- Last gear of a pipe camera's pan drive. It turns a trunnion through a slipping clutch.
- Datums: the trunnion's axis, and the floor of the gear pocket, measured upward.
- The trunnion has a flange 22 mm across from 0.3 to 1.8, and above it a 10 mm shaft.
- Disc springs, 20 mm across, press down on the gear with 450 N. Their outer edge stands on the gear, their inner edge bears on a nut on the shaft. The clutch must slip at 0.9 N m.
- The driving idler has module 0.5 and 38 teeth, from 0.3 to 4.0. Its axis is 24.5 mm away.
- Swings 276° at up to 40°/s, in grease, sealed from water.
- The cover above leaves little height, so gear and idler should share one level.
- 50 a year.

The idler's pitch radius is 9.5 mm, so 15 mm are left for this gear: 60 teeth of module 0.5.

If it lay on top of the trunnion's flange, it would sit 1.5 mm higher than the idler and lose much of the tooth contact. I sink the flange into it instead: a recess 22.5 mm across and 1.5 deep in the underside. The gear is 3.7 mm thick, and its teeth meet the idler over their full width. A web of 2.2 mm remains between flange and springs. Its lower face rubs on the flange when the clutch slips. The springs turn with the gear and slide under their nut, where friction has only half the lever.

Brass C360 slides well on the steel flange with grease, and hobs quickly. The blank comes from bar with bore and clutch face turned in one go, so the teeth run true to both.

At 0.9 N m the teeth carry 0.9 / 0.015 = 60 N, or roughly 80 N/mm² at the root, well within what brass takes. The clutch keeps a knock on the camera from raising that. The 10 mm bore turns on the shaft while slipping.

CAD program (CadQuery, mm):

```python
"""Pan gear. Sits over the trunnion's flange; z = 0 is its underside, 0.3 above the pocket's floor."""

import math
import cadquery as cq

FINE_M = 0.5
PAN_TEETH = 60
FINE_W = 3.7
PAN_THREAD = (10, 0.75)
PAN_FLANGE = (22, 1.5)


def flank(module, teeth, r, backlash):
    """Half the angle of an involute tooth at radius r, pressure angle 20 degrees."""
    pitch, involute = module * teeth / 2, lambda a: math.tan(a) - a
    base = pitch * math.cos(math.radians(20))
    return (math.pi * module / 2 - backlash) / 2 / pitch + involute(math.radians(20)) - involute(math.acos(min(base / r, 1)))


def gear_outline(module, teeth, addendum=1):
    """Spur gear with a tooth on +x."""
    pitch, backlash = module * teeth / 2, 0.08 * module
    root, tip = pitch - 1.25 * module, pitch + addendum * module

    def point(r, side, n):
        angle = 2 * math.pi * n / teeth + side * flank(module, teeth, r, backlash)
        return (r * math.cos(angle), r * math.sin(angle))

    outline = cq.Workplane("XY").moveTo(*point(root, -1, 0))
    for k in range(teeth):
        if k > 0:
            outline = outline.lineTo(*point(root, -1, k))
        outline = (
            outline.threePointArc(point(pitch, -1, k), point(tip, -1, k))
            .threePointArc(point(tip, 0, k), point(tip, 1, k))
            .threePointArc(point(pitch, 1, k), point(root, 1, k))
        )
    return outline.close()


bore = cq.Workplane("XY").circle(PAN_THREAD[0] / 2).extrude(FINE_W)
flange = cq.Workplane("XY").circle(PAN_FLANGE[0] / 2 + 0.25).extrude(PAN_FLANGE[1])

result = gear_outline(FINE_M, PAN_TEETH).extrude(FINE_W).cut(bore).cut(flange)
```
